We need the body of a throw-away sieve cup that sits in a 50 mL tube, 2,000,000 a year. Heights are from the tube's rim.

- **Tube:** bore 27 to 28 mm, outside 29.3 mm. Air must escape past the cup.
- **Side cloth:** a woven nylon cone, 0.1 mm thick, from 8.2 mm below to 1.5 mm above the rim. Inside diameter is 24.8 mm at the bottom and 25.5 mm at the top. Its seam is 2.3 mm wide and 0.2 mm thick.
- **Floor cloth:** a nylon disc, 24.2 mm across and 0.1 mm thick, with its underside 10.5 mm below the rim.

No cell may get round a cloth edge or through the seam. Leave as much cloth open as you can. The floor takes a 2 N push. Gloved fingers lift the cup from one side with up to 1 N. Stay within 15 mm below the rim and 45 x 35 mm in plan. It is sterilised by radiation and meets water and ethanol.

Every cloth edge has to be sealed, and nylon does not fuse with the plastics that suit this job. I injection-mould the frame round both cloths, so that melt locks into the weave. Radiation-stabilised medical polypropylene survives sterilising and stretches enough for the mouth's bead to strip off the core.

Two rings bury the sleeve's ends by about 1 mm each. Four ribs join them. They are 3.4 mm wide, so one hides the 2.3 mm seam, and four windows stay open between them. A lip grips the floor disc round a 20.9 mm opening.

The band is 26.6 mm across and enters the smallest bore with 0.2 mm a side. The 31.7 mm flange stands on four spacers 0.5 mm high, which leave a slot for air. A tab 12.5 mm wide projects 7.5 mm for the fingers. At 1.5 mm thick it sees about 5 MPa under 1 N.

The model, in CadQuery:

```python
"""Frame. z = 0 is the underside of its foot; the tube's rim is at z = 13 (seat_z)."""

import cadquery as cq
from math import degrees, hypot, radians, sqrt, tan

height = 15
flange_d = 31.7
flange_t = 1.5
tab_w = 12.5
tab_out = 7.5
tab_blend = 1
edge_r = 0.5
under_rise = 0.1  # of the underside toward the tab's tip, for release
spacer_h = 0.5
spacer_w = 1
spacer_l = 2.4
spacer_d = 30.2
spacer_draft = 10
band_d = 26.6
lead_w = 0.4
lead_h = 1
groove_d = 25.2
groove_top = 3.3
groove_r = 0.25
foot_d = 26
foot_h = 2.4
foot_bore = 24
ring_r = 0.4
bevel = 0.2  # rise across the ledges of band, groove and lip, for release
draft = 1
mouth_d = 24.6
mouth_r = 0.7
taper = 3
sill_z = 5.8
sill_ramp = 0.4  # so that it drains
mouth_ramp = 0.2
bead_r = 0.6  # under the mouth, which strips off the core with 2% of stretch
sunk = 0.25  # at the top of a window
floor_d = 20.9
floor_z = 2.5
lip_t = 0.5  # above and below the floor mesh
lip_slope = 0.7
ribs = 4
rib_w = 3.4
rib_inner_w = 2.8
rib_outer_w = 3.2
rib_inset = 0.05
rib_r = 0.4
rib_flare = 1.4
flare_h = 2.2
spine_w = 2
spine_t = 0.35
spine_top_t = 0.15
mesh_t = 0.1
sleeve_taper = 2
lap = 1.5
joggle = 0.8  # where the outer end climbs on to the lap
buried = 1  # the sleeve's margin in each ring
disc_d = 24.2  # nearly fills the tool at the groove, so that it can't lie far off centre
shrinkage = 0.016
slack = shrinkage * mouth_d / 2  # drawn as a smooth cone that stands so far outside the windows' edges
flange_z = height - flange_t
mid_z = height - flange_t / 2
seat_z = flange_z - spacer_h
sleeve_z = sill_z - buried
sleeve_top = flange_z + buried
ramp_low, ramp_high = sill_z - sill_ramp, flange_z + mouth_ramp
tab_tip = flange_d / 2 + tab_out
slope = tan(radians(draft))


def bore(z):
    """Radius of the inside at height z."""
    return mouth_d / 2 + (z - mid_z) * tan(radians(taper))


def window(z):
    """Radius of the windows' inner edges at height z."""
    return bore(flange_z) + sunk + (z - flange_z) * tan(radians(sleeve_taper))


def cloth(z):
    """Inner radius of the side mesh at height z."""
    return window(z) + slack


def round_off(outline, corners, radius):
    face = cq.Face.makeFromWires(outline.val())
    points = [outline.plane.toWorldCoords(corner) for corner in corners]
    vertices = [min(face.Vertices(), key=lambda v: (v.Center() - point).Length) for point in points]
    return cq.Workplane(outline.plane).add(face.fillet2D(radius, vertices).outerWire()).toPending()


def make_side_mesh():
    """A conical sleeve. Its seam is a welded lap inside the rib at +y."""
    lap_arc, joggle_arc = degrees(lap / cloth(sleeve_z)), degrees(joggle / cloth(sleeve_z))

    def section(angle, lift):
        low, high = cloth(sleeve_z) + lift, cloth(sleeve_top) + lift
        return (
            cq.Workplane("XZ")
            .transformed(rotate=(0, 90 - lap_arc / 2 + angle, 0))
            .polyline([(low, sleeve_z), (low + mesh_t, sleeve_z),
                       (high + mesh_t, sleeve_top), (high, sleeve_top)])
            .close()
        )

    turn, climb, top = section(0, 0), section(-joggle_arc, 0), section(0, mesh_t)
    step = cq.Solid.makeLoft([climb.val(), top.val()])
    return (
        turn.revolve(360 - joggle_arc, (0, 0, 0), (0, 1, 0))
        .union(step)
        .union(top.revolve(lap_arc, (0, 0, 0), (0, 1, 0)))
    )


def make_floor_mesh():
    return cq.Workplane("XY", origin=(0, 0, floor_z)).circle(disc_d / 2).extrude(mesh_t)


def rib_section(z, flare=0):
    """Across the rib on +x: widest at the windows' edge, so that it draws from core and slides."""
    inner, outer = bore(z) + rib_inset, band_d / 2 - rib_inset
    half = [(inner, rib_inner_w), (window(z), rib_w), (outer, rib_outer_w)]
    left = [(sqrt(r**2 - (w / 2 + flare) ** 2), w / 2 + flare) for r, w in half]
    right = [(x, -y) for x, y in left]
    section = (
        cq.Workplane("XY", origin=(0, 0, z))
        .moveTo(*left[0])
        .lineTo(*left[1])
        .lineTo(*left[2])
        .threePointArc((outer, 0), right[2])
        .lineTo(*right[1])
        .lineTo(*right[0])
        .threePointArc((inner, 0), left[0])
        .close()
    )
    return round_off(section, [left[0], left[-1], right[0], right[-1]], rib_r).val()


def make_rib():
    """One rib of the frame, on +x."""
    # Post: it takes the cloth from both sides and flares into the sill
    root = ramp_low - ring_r
    flared = cq.Solid.makeLoft(
        [rib_section(root + share * flare_h, rib_flare * (1 - share) ** 2) for share in (0, 0.5, 1)]
    )
    post = cq.Solid.makeLoft([rib_section(root + flare_h), rib_section(mid_z)])

    # Spine: it rises out of the mouth and deepens down to the floor's lip
    spine = cq.Solid.makeLoft(
        [
            cq.Workplane("XY", origin=(bore(z) - depth + spine_w / 4, 0, z))
            .ellipse(spine_w / 4, spine_w / 2)
            .val()
            for z, depth in ((floor_z, spine_t), (flange_z, spine_top_t), (mid_z, -rib_inset))
        ],
        True,
    )

    # Spacer
    spacer = (
        cq.Workplane("XY", origin=((spacer_d - spacer_l) / 2, 0, seat_z))
        .placeSketch(cq.Sketch().rect(spacer_l, spacer_w).vertices().fillet(rib_r))
        .extrude(spacer_h + under_rise, taper=-spacer_draft)
    )
    return cq.Workplane(obj=flared).union(post).union(spine).union(spacer)


def make_moulding():
    """The frame, with the cloth's room still filled."""
    rib = make_rib().val()

    # Flange and tab, with draft underneath and a rounded rim
    tab_root = -sqrt((flange_d / 2) ** 2 - (tab_w / 2) ** 2)
    plan = (
        cq.Workplane("XY", origin=(0, 0, flange_z))
        .moveTo(tab_root, tab_w / 2)
        .threePointArc((flange_d / 2, 0), (tab_root, -tab_w / 2))
        .lineTo(tab_w / 2 - tab_tip, -tab_w / 2)
        .threePointArc((-tab_tip, 0), (tab_w / 2 - tab_tip, tab_w / 2))
        .close()
    )
    under = (
        cq.Workplane("XZ")
        .polyline([(band_d / 2, flange_z), (tab_tip + 1, flange_z), (tab_tip + 1, flange_z + under_rise)])
        .close()
        .revolve()
    )
    frame = (
        round_off(plan, [(tab_root, tab_w / 2), (tab_root, -tab_w / 2)], tab_blend)
        .extrude(flange_t)
        .cut(cq.Workplane("XY").circle(band_d / 2).extrude(2 * height))
        .cut(under)
    )

    def on_rim(edge):
        middle = edge.positionAt(0.5)
        return hypot(middle.x, middle.y) > spacer_d / 2

    frame = frame.edges("not |Z").filter(on_rim).fillet(edge_r)

    # Top ring: a rounded mouth, whose bead covers the sleeve's upper margin
    mouth, bead = (bore(height), height), (bore(ramp_high), ramp_high)
    ring = (
        cq.Workplane("XZ")
        .polyline([(window(flange_z), flange_z), (band_d / 2, flange_z), (band_d / 2, height), mouth, bead])
        .close()
    )
    ring = round_off(ring, [mouth], mouth_r)
    ring = round_off(ring, [bead], bead_r)
    frame = frame.union(ring.revolve())

    # Bottom ring: foot, groove and band outside; sill, cone and floor lip inside
    lip_top, lip_under = floor_z + mesh_t + lip_t, floor_z - lip_t
    foot = [(foot_bore / 2, 0), (foot_d / 2 - foot_h * slope, 0)]
    groove = [(groove_d / 2, foot_h + bevel), (groove_d / 2, groove_top - bevel)]
    band = [(band_d / 2, groove_top + lead_h), (band_d / 2, sill_z - bevel)]
    inside = [(bore(z), z) for z in (ramp_low, lip_top + lip_slope)]
    lip_root = (foot_bore / 2 - lip_under * slope, lip_under - bevel)
    ring = (
        cq.Workplane("XZ")
        .polyline([*foot, (foot_d / 2, foot_h), *groove, (band_d / 2 - lead_w, groove_top), *band,
                   (window(sill_z), sill_z), *inside, (floor_d / 2, lip_top), (floor_d / 2, lip_under), lip_root])
        .close()
    )
    ring = round_off(ring, [*foot, *band, *inside, lip_root], ring_r)
    ring = round_off(ring, groove, groove_r)
    frame = frame.union(ring.revolve())

    # Ribs
    return frame.union(
        cq.Workplane("XY").polarArray(0, 0, 360, ribs).eachpoint(lambda loc: rib.moved(loc))
    )


# the cloth's room: the melt closes round it
result = make_moulding().cut(make_side_mesh()).cut(make_floor_mesh())
```
